This part carries the planet gears of a reversing tapping attachment. A stop arm holds it still while the housing turns round it at up to 2,000 rpm. Positions run from the front face of its nylon bearing, plus toward the machine; the housing's 47 mm bore opens at -3.4 mm.

- Stop arm: eye 10 mm thick, made for a 25 mm boss with one flute, 2.2 mm deep and 8 mm in radius. It takes 16.5 N m.
- Nylon bearing: bore 42 mm, 0 to 6.7. Its rear end, and a washer at 8.1, take thrust up to 100 N.
- Three planets: 10 mm across, 9.2 to 15.2, on a 16.5 mm radius; pins 3 x 18 mm, 333 N each.
- Ring gear: tips 41.2 mm across.
- Ball bearing: 26 x 5 mm, from 3.6.
- Spindle bearing: 19.04 mm, -1.1 to 3.1.
- Cushion ring: 15 mm spigot; its 17.8 mm flange stops at -10.1.

Grease must go in without dismantling. 1,500 a year.

The stop arm's 16.5 N m enters at the hub and leaves through three pins. I turn the part from 42CrMo4, then mill and ream it.

The hub is 15 mm long, so 11.6 mm stands clear of the housing for the 10 mm eye. Under the flute, 0.8 mm remains over the spindle bearing's seat. Shear there is about 16,500 / (2 × 370 × 0.8) = 28 MPa.

A rim 1.2 mm thick runs between nylon bearing and washer with 0.1 mm play each way, so it takes thrust in both directions.

The three windows are 6.2 mm wide and suit a 25 mm disc cutter, which leaves at least 1.6 mm outside each planet's teeth. The 2.98 mm pin holes run right through, so both ends line up. The 2.7 mm wall behind the windows takes half of each pin's load: 167 / (3 × 2.7) = 21 MPa.

A 1 mm lip in the hub stops the cushion ring's flange. A 1.6 mm hole from the front face, on the planets' radius, leads grease to their teeth.

The model, in build123d:

```python
"""Carrier."""

from build123d import *

UP = (Align.CENTER, Align.CENTER, Align.MIN)
BREAK = 0.3  # broken edges
LEAD = 0.6  # chamfer of the hub's front edge
MODULE = 0.5
SUN_TEETH, PLANET_TEETH, PLANETS = 48, 18, 3
ORBIT = MODULE * (SUN_TEETH + PLANET_TEETH) / 2
PLANET_W = 6
PLANET_PLAY = 0.1
GEAR_PIN_L = 18
PIN_HOLE = 2.98
END_PLAY = 0.1  # of the carrier, each way
BALL_D = 26
BALL_FIT = 0.01
CUSHION = 2
CUSHION_SPRING = dict(wire=1.1, outer=17.4, active_coils=2, free_length=16, fitted_length=8)
WASHER_T = 0.5
Z_CARRIER = 3.4
Z_CUSHION = -10
Z_SUN = 7
Z_RING = 12
HUB_BORE = 18
LIP_D = 15.2
LIP_T = 1
SPIGOT_L = 3.3
CUSHION_FLANGE = 1
CUSHION_L = SPIGOT_L + CUSHION_FLANGE
Z_BUSH = Z_CUSHION + CUSHION_L + CUSHION
BUSH_D = 19
BUSH_NOSE_L = CUSHION_SPRING["fitted_length"] - CUSHION
HUB_D, HUB_L, FLUTE_D, FLUTE_DEPTH = 25, 15, 16, 2.2
GREASE_D, GREASE_ANGLE = 1.6, -133
JOURNAL_D, JOURNAL_PLAY, RIM_D, RIM_T, CAGE_D = 42, 0.14, 46.6, 1.2, 40  # the rim takes the thrust both ways
WINDOW_D, WINDOW_R, WINDOW_Z, WINDOW_W = 25, 23.5, Z_RING + 0.5 - Z_CARRIER, PLANET_W + 2 * PLANET_PLAY
RIM_TO = Z_RING - WASHER_T - END_PLAY - Z_CARRIER
LIP_TO, BUSH_SEAT, BALL_Z = Z_CUSHION + SPIGOT_L - Z_CARRIER, Z_BUSH + BUSH_NOSE_L - Z_CARRIER, Z_SUN - Z_CARRIER
CARRIER_OUT = [(HUB_D, -HUB_L, LEAD), (HUB_D, 0), (JOURNAL_D - JOURNAL_PLAY, 0, BREAK), (JOURNAL_D - JOURNAL_PLAY, RIM_TO - RIM_T),
               (RIM_D, RIM_TO - RIM_T), (RIM_D, RIM_TO), (CAGE_D, RIM_TO), (CAGE_D, GEAR_PIN_L, BREAK)]
CARRIER_IN = [(HUB_BORE, -HUB_L, BREAK), (HUB_BORE, LIP_TO - LIP_T), (LIP_D, LIP_TO - LIP_T), (LIP_D, LIP_TO), (HUB_BORE, LIP_TO), (HUB_BORE, BUSH_SEAT),
              (BUSH_D, BUSH_SEAT), (BUSH_D, BALL_Z - 0.5), (BALL_D - 3, BALL_Z - 0.5), (BALL_D - 3, BALL_Z), (BALL_D + BALL_FIT, BALL_Z),
              (BALL_D + BALL_FIT, GEAR_PIN_L, BREAK)]


def section(outside, inside=None):
    """Half section of a turned piece, solid if it has no inside."""
    rows = outside + (inside or [(0, outside[0][1]), (0, outside[-1][1])])[::-1]
    with BuildSketch(Plane.XZ) as half:
        Polygon(*[(d / 2, z) for d, z, *_ in rows], align=None)
        for d, z, size in [row for row in rows if len(row) == 3]:
            chamfer(half.vertices().sort_by_distance((d / 2, z, 0))[0], size)
    return half.sketch


with BuildPart() as carrier:
    revolve(section(CARRIER_OUT, CARRIER_IN))
    with BuildSketch(Plane.XY.offset(WINDOW_Z)):
        with PolarLocations(WINDOW_R, PLANETS):
            Circle(WINDOW_D / 2)
    extrude(amount=WINDOW_W, mode=Mode.SUBTRACT)
    with PolarLocations(ORBIT, PLANETS):
        Cylinder(PIN_HOLE / 2, GEAR_PIN_L, align=UP, mode=Mode.SUBTRACT)
    with PolarLocations(ORBIT, 1, GREASE_ANGLE):
        Cylinder(GREASE_D / 2, GEAR_PIN_L, align=UP, mode=Mode.SUBTRACT)
    with Locations((HUB_D / 2 - FLUTE_DEPTH + FLUTE_D / 2, 0, -HUB_L)):
        Cylinder(FLUTE_D / 2, HUB_L, align=UP, mode=Mode.SUBTRACT)  # the flute that keys the stop arm

result = carrier.part
```
